A vertical coolant riser divides into two arms that lean 45° to the left and right. All are 316 tube, 100 mm outside with a 3.5 mm wall, and their centre lines meet at one point; this part is the lower leg of that junction. The riser's square end lies 148 mm below the meeting point, and the arms meet each other on the upright plane midway between them. The junction is permanent, carries 500 l/min of 25% glycol at up to 66 °C and is rated at 10 bar. Each manifold has two, so 800 are made a year.

If each joint lies on the plane that bisects the angle between two tubes, both tubes end in the same ellipse and their walls meet edge to edge. The stem and each arm are 135° apart, so the stem gets two plane cuts, each leaning 22.5° from square, that meet on the centre line.

I saw it from the same 316 tube and mill the two mitres. The tube is 148 mm long at its two points and 50 × tan 22.5° = 20.7 mm shorter on the left and right. The other end stays square for the riser.

Plain tube sees 1 × 93/(2 × 3.5) = 13 MPa at 10 bar. The crotch has no reinforcement and will be stressed well above that, so the welded Y needs a pressure test.

The part in FreeCAD (millimetres):

```python
"""Y stem. Its two mitres meet at the origin, the middle of the Y. Drawn upside down: +Z points down to the riser."""

import math
import FreeCAD as App
import Part
from FreeCAD import Vector

od, wall = 100, 3.5
Y_ANGLE = 45
length, mitre = 148, Y_ANGLE / 2  # length, second mitre

bore = od / 2 - wall  # Inside radius of a tube.

# The tube runs past the middle of the Y, to be mitred back to it
base = Vector(0, 0, -od / 2)
sleeve = Part.makeCylinder(od / 2, length + od / 2, base).cut(
    Part.makeCylinder(bore, length + od / 2, base)
)

# Everything beyond the two mitres, on the arms' side
profile = Part.makePolygon([
    Vector(0, -od, 0),
    Vector(od, -od, od * math.tan(math.radians(mitre))),
    Vector(od, -od, -od),
    Vector(-od, -od, -od),
    Vector(-od, -od, od * math.tan(math.radians(Y_ANGLE / 2))),
    Vector(0, -od, 0),
])
waste = Part.Face(profile).extrude(Vector(0, 2 * od, 0))

result = sleeve.cut(waste)
Part.show(result)
```
